A small observation aircraft has a hatch held down by a toggle latch on each side of its pod. The latch is flat underneath and the pod's side is curved. This part goes between them.

Datum: the hatch seam at the latch's middle.
- The latch's seat plane lies 99 mm from the pod's centre plane at the seam and leans in 9° toward the top.
- The pod's painted plastic skin is 93 mm out at the seam and 96 mm out 28 mm lower.
- Latch base: 24 mm high, 22 mm wide, its middle 15 mm below the seam.
- It is held by two 2.2 mm tapping screws, 16 mm apart fore and aft, that reach 5.1 mm into this part.
- The latch pulls up toward the seam with 200 N, along a line 3.2 mm out from its seat.
- Nothing may stand across the seam.
- Outdoors, rain and sun, -10 to 40 °C.
- 240 a year.

The part has to turn a curved wall into a flat seat and give two small screws something to bite in. I sinter it in PA12 and paint it to match the pod. The hollowed back then costs no tool, and nylon takes tapping screws well.

The seat is 26.5 × 24 mm with 3 mm corners, so it just frames the 24 × 22 mm latch. It starts 1.5 mm below the seam and leaves the hatch free. The back follows the pod's section with 0.16 mm left for adhesive, which makes the pad about 6 mm thick. The screws need 5.1 mm of that, so they stay clear of the skin.

The 200 N pull lies along the bonded face. Over some 630 mm² it is 0.3 MPa in shear, and its 9 mm lever adds about 0.6 MPa of pull at the lower edge. Both are little for a bonded joint, so the pad needs no screws of its own into the thin shell. That holds on bare plastic, not on paint: the pad's back is masked when it is painted, and the skin under it is sanded bare before bonding. Two 1.7 mm pilot holes run right through.

The model, in CadQuery:

```python
"""Latch pad. The finished pad's origin is the seam at the latch's middle, on the seat's plane: x runs up the seat, y fore and aft, z out of the pod."""

import math
import cadquery as cq

BOND = 0.16  # glue line against a formed skin
PILOT = 1.7  # hole for a 2.2 tapping screw
POD_ROWS = [(-518, 3, 233, 239, 2, 2, 0), (-516, 13, 221, 249, 2, 2, 0), (-509, 28, 205, 263, 2.2, 2, 0), (-489, 50, 187, 289, 2.6, 2.1, 0),
            (-450, 72, 174, 319, 3, 2.2, 0), (-400, 85, 167, 343, 3.3, 2.3, 0), (-320, 94, 163, 360, 3.6, 2.4, 0), (-220, 97, 162, 358, 3.8, 2.5, 0),
            (-100, 97, 162, 338, 3.8, 3, 0), (0, 95, 162, 327, 3.8, 3.8, 0), (150, 92, 162, 322, 3.8, 4.4, 0), (250, 87, 162, 317, 3.7, 4.8, 0),
            (305, 80, 163, 314, 3.4, 4.6, 0), (332, 72, 171, 310, 3, 3.7, 0), (368, 54, 190, 293, 2.4, 2.6, 0), (398, 31, 205, 267, 2, 2, 0)]
CHINE = 236  # height of the pod's widest line
DRAFT = 2
SILL_Z = 276
HATCH_Z = 278
LATCH_X, LATCH_Y, LATCH_TILT = -139, 99, 9
LATCH_HOLES = [(-15, -8), (-15, 8)]


def row_at(rows, x):
    """The row at x, on curves that pass through the given rows and never overshoot them."""
    k = min(max(sum(r[0] <= x for r in rows) - 1, 0), len(rows) - 2)
    rate = lambda i, c: (rows[i + 1][c] - rows[i][c]) / (rows[i + 1][0] - rows[i][0])

    def slope(i, c):
        p, q = rate(max(i - 1, 0), c), rate(min(i, len(rows) - 2), c)
        return 2 * p * q / (p + q) if p * q > 0 else 0

    h = rows[k + 1][0] - rows[k][0]
    t = (x - rows[k][0]) / h
    return [(1 + 2 * t) * (1 - t) ** 2 * rows[k][c] + t * (1 - t) ** 2 * h * slope(k, c) + t * t * (3 - 2 * t) * rows[k + 1][c] + t * t * (t - 1) * h * slope(k + 1, c)
            for c in range(1, len(rows[0]))]


def hull_point(rows, mid, draft, x, turn):
    """A point of a hull's right side; turn runs from -90 at the keel to 90 degrees at the crown."""
    half, low, high, below, above, flare = row_at(rows, x)
    full, depth = (above, high - mid) if turn > 0 else (below, mid - low)
    c, s = math.cos(math.radians(turn)), math.sin(math.radians(turn))
    reach = (abs(c) ** full + abs(s) ** full) ** (-1 / full)
    across, up = c * reach, s * reach
    width = half - math.tan(math.radians(draft)) * depth * abs(up) + half * flare * max(up, 0) ** 5
    return cq.Vector(x, width * across, mid + depth * up)


def hull_ring(rows, mid, draft, x, wall):
    """The section at x of the surface that lies wall inside the hull."""
    spot = lambda dx, turn: hull_point(rows, mid, draft, x + dx, turn)
    halves = []
    for up in (1, -1):
        points = []
        for turn in (up * a for a in (0.02, 10, 20, 29, 37, 45, 53, 61, 70, 80, 90)):
            along, around = spot(0.01, turn) - spot(-0.01, turn), spot(0, turn + 0.01) - spot(0, turn - 0.01)
            p = spot(0, turn) + along.cross(around).normalized() * wall
            points.append(p + along * ((x - p.x) / along.x))
        halves.append(points)
    edges = []
    for half in halves:
        half[0] = cq.Vector(x, halves[0][0].y, mid)
        edges.append(cq.Edge.makeSpline(half + [cq.Vector(p.x, -p.y, p.z) for p in half[-2::-1]], parameters=list(range(21))))
    return cq.Wire.assembleEdges(edges)


TILT = math.radians(LATCH_TILT)
HATCH_LATCH = cq.Plane(origin=(LATCH_X, LATCH_Y, (SILL_Z + HATCH_Z) / 2), xDir=(0, -math.sin(TILT), math.cos(TILT)), normal=(0, math.cos(TILT), math.sin(TILT)))


def latch_pad(start, end, half, holes):
    """A flat seat for a latch on the pod's curved side, in the latch's frame."""
    side = hull_ring(POD_ROWS, CHINE, DRAFT, LATCH_X, -BOND).moved(cq.Location(cq.Vector(-20, 0, 0)))
    hull = cq.Solid.extrudeLinear(side, [], cq.Vector(40, 0, 0)).moved(cq.Location(HATCH_LATCH).inverse)
    return (
        cq.Workplane("XY", origin=(start, 0, -10))
        .box(end - start, 2 * half, 10, centered=(False, True, False))
        .edges("|Z").fillet(3)
        .cut(cq.Workplane(obj=hull))
        .copyWorkplane(cq.Workplane("XY"))
        .pushPoints(holes)
        .hole(PILOT)
    )


result = latch_pad(-28, -1.5, 12, LATCH_HOLES)
```
